Chips must not get under the saddle of our milling machine as it slides 290 mm along the knee, at up to 960 mm/min. We want a wiper on the saddle's front face and one on its rear face.

Take the flat ways' surface and the machine's middle as datum. The flat ways reach 232 mm to each side, and their outer edges are 30 mm deep. Between them stands a guide 140 mm to each side and 33 mm high. Along each side of its foot, a grinding relief 4 mm wide and 1 mm deep is sunk into the flat way. The saddle's end faces reach 292 mm to each side and down to the ways' lower edge. At the rear, keep 10 mm away from the centres of two oil ports, 186 mm to each side and 33 mm up. In the middle of the rear face a bracket begins 52 mm up.

A 2 mm steel strip will back the wiper from outside, 1.5 mm off the ways. Everything there is wet with way oil and coolant. That makes 400 wipers a year.

Oil and coolant decide the material: nitrile rubber stands both. I cut the wiper by laser from 3 mm sheet, so the long stepped outline needs no tool.

Its inner edge has exactly the outline of the ways, so it touches them without being squeezed. At each grinding relief the edge has a tongue 4 mm wide and 1 mm deep: if it ran straight over the reliefs, it would leave an opening of 4 x 1 mm on each side of the guide, through which chips would get under the saddle. It follows the guide's top and sides and the flat ways, and goes 28 mm down their 30 mm outer edges. Only the last 1.5 mm, and 2.5 mm at the tongues, stands free of the steel strip, which keeps the soft edge from folding over as the saddle reverses.

The band is 20 mm high over the flat ways, which leaves 13 mm to the centres of the oil ports. Over the guide it ends 52 mm up, where the rear bracket begins. Six holes of 5.5 mm take M5 screws that pass through strip and rubber into the saddle. They lie 11 or 12 mm from the wiping edge, so they do not weaken it. Both halves are mirror images, so the same piece fits front and rear.

The model, in OpenSCAD:

```openscad
// Way wiper.

$fn = 96;
eps = 0.01;

CLEAR = 5.5;  // M5 clearance hole
KNEE_WAY_HALF = 232;
KNEE_WAY_Z = [897, 927];
GUIDE_HALF = 140;
GUIDE_TOP = 960;
GUIDE_RELIEF = [4, 1];  // wide, deep
WIPER_HOLES = [for (side = [-1, 1], p = [[244, -14], [205, 11], [122, 44]]) [side * p[0], p[1]]];

// The right half of a symmetric outline, and its mirror image.
function both(points) =
    concat(points, [for (i = [len(points) - 1 : -1 : 0]) [-points[i][0], points[i][1]]]);

// Clearance holes through a flange from z = 0 to thick.
module drilled(holes, d, thick) {
    for (p = holes)
        translate([p[0], p[1], -eps])
            cylinder(d = d, h = thick + 2 * eps);
}

t = 3;
gap = 0;

top = GUIDE_TOP - KNEE_WAY_Z[1];
half = [
    [GUIDE_HALF + gap, top + gap],
    [GUIDE_HALF + gap, gap - GUIDE_RELIEF[1]],  // a tongue fills the grinding relief
    [GUIDE_HALF + GUIDE_RELIEF[0] - gap, gap - GUIDE_RELIEF[1]],
    [GUIDE_HALF + GUIDE_RELIEF[0] - gap, gap],
    [KNEE_WAY_HALF + gap, gap],
    [KNEE_WAY_HALF + gap, -28],
    [KNEE_WAY_HALF + 22, -28],
    [KNEE_WAY_HALF + 22, 20],
    [GUIDE_HALF + 26, 20],
    [GUIDE_HALF + 26, top + 19]
];

module wiper() {
    difference() {
        linear_extrude(height = t)
            polygon(both(half));
        drilled(WIPER_HOLES, CLEAR, t);
    }
}

wiper();
```
